- Job: the middle body of a servo motor without a fan. It grips the stator, joins the two end castings and sheds about 155 W at 100 °C into air of 40 °C.
- Datum: front face and shaft axis. Left (minus) and right are as seen from the rear. The rear casting's face lies at 157.
- End castings: pilots of 172.9, 8 long, each with an O-ring of 2.5 cord; M8 screws at ±86.5 across, ±53 up, reaching in 19 at the front and 21.5 at the rear; a 4 mm dowel at (-89, -42), 6 deep, at each end.
- Stator: steel, 172.25 outside, from 34 to 94; potted ends 168 across. It must hold 41 Nm when hot.
- Mounting screws: M12 with 24 mm washers at ±76, ±76 in front of the housing, fitted from behind.
- Connector plate on top: 72 long, 78 wide, centred at 116 and 15 to the left; M4 screws at ±28, ±31 from its centre; it is earthed through its seat.
- Three plugs go in from above, between 114 and 141, from 33 left to 9 right.
- An M4 earth lug inside, pointing to the connector's axis at 126, 12 to the left; two M8 lifting eyes.
- 3,000 a year, IP65.

One constant section over 157 mm suits an extrusion, and 6063-T6 conducts heat well. It is sawn, bored from both ends and milled on top.

The stator's bore is 172 mm, 0.25 mm under the stack. Heated to 180 °C it grows by about 0.64 mm, so the cold stack drops in from the front until it meets a 1.5 mm shoulder at 94 mm. The front pilot bore is 173 mm, which lets the stack pass freely. Both mouths have 20° lead-ins for the O-rings.

The washers' inner edges lie 64 mm from the axis planes, so the upright band is 63.5 mm to each side and the corners step back. The ledges this leaves hold the M8 tie threads, 24 mm deep, and the lifting threads.

A 31 x 52 mm window lets the three plugs in. The plate's seat is milled 0.3 mm deep and left bare to earth it, and a 7 mm pocket beside the window takes the lug.

The model, in CadQuery:

```python
"""Housing. It is built from its front face (z = 0) rearward, with y up and x to the right as seen from the rear.

STACK_AT, LIFT_X and the first figure of WINDOW_AT, EARTH_POCKET_AT, PLATE_AT and POWER_AT count from the motor's mounting face, 20 in front of z = 0.
"""

import math
import cadquery as cq

PITCH = {3: 0.5, 4: 0.7, 5: 0.8, 6: 1.0, 8: 1.25, 12: 1.75}
FLANGE_T = 20
PILOT_D = 173
PILOT_L = 8
RING_LEAD_IN = (1, 2.75)  # 20 degrees
TIE_AT = (86.5, 53)
TIE_THREAD = (24, 27)
DOWEL_AT = (-89, -42)
DOWEL_D = 4
DOWEL_PRESS = 0.02
DOWEL_DEPTH = 7
HOUSING_L, HOUSING_HALF = 157, 97.5
TOP_HALF, TOP_R = 63.5, 3  # the upright band; it clears the ISO 7089 washers of M12 mounting screws
SIDE_HALF, SIDE_R = 40, 1.5  # the side bands
LEDGE, LEDGE_R = (95.5, TOP_HALF), 4  # the steps that hold the tie screws
EXTRUDED_BORE = 169
LIFT_X, LIFT_Y, LIFT_SINK = 96, 83, 9  # for DIN 580 M8 eyes: collar 20, ring 36, shank 13
LIFT_THREAD = (15, 18)  # depths of thread and core hole
WINDOW_AT, WINDOW, WINDOW_R, WINDOW_DEPTH = (147.5, -14), (31, 52), 9.5, 24
PLATE_SEAT_DEPTH, PLATE_SEAT_PLAY = 0.3, 0.5  # milled and left bare: it earths the plate and its connector through the four steel washers in the plate's gasket
PLATE_SEAT = HOUSING_HALF - PLATE_SEAT_DEPTH
LUG_THREAD, PLATE_THREAD = (6.5, 7.7), (7.7, 8.9)  # depths of thread and core hole
EARTH_POCKET_AT, EARTH_POCKET_W, EARTH_POCKET_DEPTH = (120, -28), 14, 7
HOUSING_AT = FLANGE_T
PLATE_AT = (136, -15)
PLATE_HALF = (36, 39)
PLATE_R = 10
PLATE_SCREW_EDGE = 8
PLATE_HOLES = [(sx * (PLATE_HALF[0] - PLATE_SCREW_EDGE), sy * (PLATE_HALF[1] - PLATE_SCREW_EDGE)) for sx in (1, -1) for sy in (1, -1)]
POWER_AT = (146, -12)
STACK_AT = 54
STACK_L = 60
STATOR_OD = 172


def corners(x, y):
    return [(x, y), (-x, y), (-x, -y), (x, -y)]


def four_quarters(quarter):
    """An outline from its first quarter, mirrored about both axes."""
    half = quarter + [(-x, y) for x, y in quarter[::-1]]
    return half + [(x, -y) for x, y in half[::-1]]


def tap_drill(d):
    return round(d - PITCH[d] + 0.001, 1)


def blind_hole(d, depth, thread, thread_depth):
    """A drilled hole from z = 0 downward, widened to the thread's diameter over the thread's depth."""
    points = [(0, 0), (thread / 2, 0), (thread / 2, -thread_depth), (d / 2, -thread_depth), (d / 2, -depth), (0, -depth - 0.3 * d)]
    return cq.Workplane("XZ").polyline(points).close().revolve(360, (0, 0, 0), (0, 1, 0)).val()


def tapped(d, thread_depth, drill_depth):
    return blind_hole(tap_drill(d), drill_depth, d, thread_depth)


def at_each(places, tool):
    """Copies of a tool at the points of a workplane."""
    return places.eachpoint(lambda place: tool.moved(place), True)


# Corners of the first quarter: x, y, radius
HOUSING_QUARTER = [(HOUSING_HALF, SIDE_HALF, SIDE_R), (LEDGE[0], SIDE_HALF, 0.4),
                   (*LEDGE, LEDGE_R), (TOP_HALF, LEDGE[1], LEDGE_R), (TOP_HALF, HOUSING_HALF, TOP_R)]
STATOR_STOP = STACK_AT + STACK_L - HOUSING_AT
FRONT_BORE_CONTOUR = [(PILOT_D / 2 + RING_LEAD_IN[0], 0), (PILOT_D / 2, RING_LEAD_IN[1]), (PILOT_D / 2, PILOT_L + 4), (STATOR_OD / 2, PILOT_L + 6),
                      (STATOR_OD / 2, STATOR_STOP), (EXTRUDED_BORE / 2, STATOR_STOP)]
REAR_BORE_CONTOUR = [(PILOT_D / 2 + RING_LEAD_IN[0], HOUSING_L), (PILOT_D / 2, HOUSING_L - RING_LEAD_IN[1]),
                     (PILOT_D / 2, HOUSING_L - PILOT_L - 1), (EXTRUDED_BORE / 2, HOUSING_L - PILOT_L - 1)]
PLATE_SEAT_SIZE = [2 * (half + PLATE_SEAT_PLAY) for half in PLATE_HALF]


def on_housing(height=HOUSING_HALF):
    """A workplane on top of the housing: x behind the motor's mounting face, y to the right of the shaft axis."""
    return cq.Workplane(cq.Plane((0, height, -HOUSING_AT), (0, 0, 1), (0, 1, 0)))


body = cq.Workplane("XY").polyline(four_quarters([(x, y) for x, y, r in HOUSING_QUARTER])).close().extrude(HOUSING_L)
for x, y, r in HOUSING_QUARTER:
    body = (
        body.edges("|Z")
        .filter(lambda e: abs(abs(e.Center().x) - x) < 1e-3 and abs(abs(e.Center().y) - y) < 1e-3)
        .fillet(r)
    )

bore = (
    cq.Workplane("XZ")
    .polyline([(0, 0), *FRONT_BORE_CONTOUR, *REAR_BORE_CONTOUR[::-1], (0, HOUSING_L)])
    .close()
    .revolve(360, (0, 0, 0), (0, 1, 0))
)
body = body.cut(bore)

# Tie screw and dowel holes, alike in both ends
rear = cq.Workplane("XY", origin=(0, 0, HOUSING_L))
ties = at_each(rear.pushPoints(corners(*TIE_AT)), tapped(8, *TIE_THREAD))
dowel = at_each(rear.pushPoints([DOWEL_AT]), blind_hole(DOWEL_D - 0.2, DOWEL_DEPTH + 0.6, DOWEL_D - DOWEL_PRESS, DOWEL_DEPTH))
for holes in (ties, dowel):
    body = body.cut(holes).cut(holes.mirror("XY", (0, 0, HOUSING_L / 2)))

# Seat of the adapter plate, window over the three sockets, and pocket of the inside earth screw
seat = (
    on_housing().center(*PLATE_AT).rect(*PLATE_SEAT_SIZE).extrude(-PLATE_SEAT_DEPTH)
    .edges("|Y").fillet(PLATE_R + PLATE_SEAT_PLAY)
)
window = on_housing().center(*WINDOW_AT).rect(*WINDOW).extrude(-WINDOW_DEPTH).edges("|Y").fillet(WINDOW_R)
run = (POWER_AT[0] - EARTH_POCKET_AT[0], POWER_AT[1] - EARTH_POCKET_AT[1])
earth_pocket = (
    on_housing()
    .center(EARTH_POCKET_AT[0] + run[0] / 2, EARTH_POCKET_AT[1] + run[1] / 2)
    .slot2D(math.hypot(*run) + EARTH_POCKET_W, EARTH_POCKET_W, math.degrees(math.atan2(run[1], run[0])))
    .extrude(-EARTH_POCKET_DEPTH)
)
body = body.cut(seat).cut(window).cut(earth_pocket)

body = body.cut(at_each(on_housing(HOUSING_HALF - EARTH_POCKET_DEPTH).pushPoints([EARTH_POCKET_AT]), tapped(4, *LUG_THREAD)))
body = body.cut(at_each(on_housing(PLATE_SEAT).center(*PLATE_AT).pushPoints(PLATE_HOLES), tapped(4, *PLATE_THREAD)))

lift_places = on_housing(LEDGE[1]).pushPoints([(LIFT_X, side * LIFT_Y) for side in (1, -1)])
lift_sink = cq.Solid.makeCone(0, LIFT_SINK / 2, LIFT_SINK / 2, pnt=cq.Vector(0, 0, -LIFT_SINK / 2))
body = body.cut(at_each(lift_places, tapped(8, *LIFT_THREAD))).cut(at_each(lift_places, lift_sink))

result = body
```
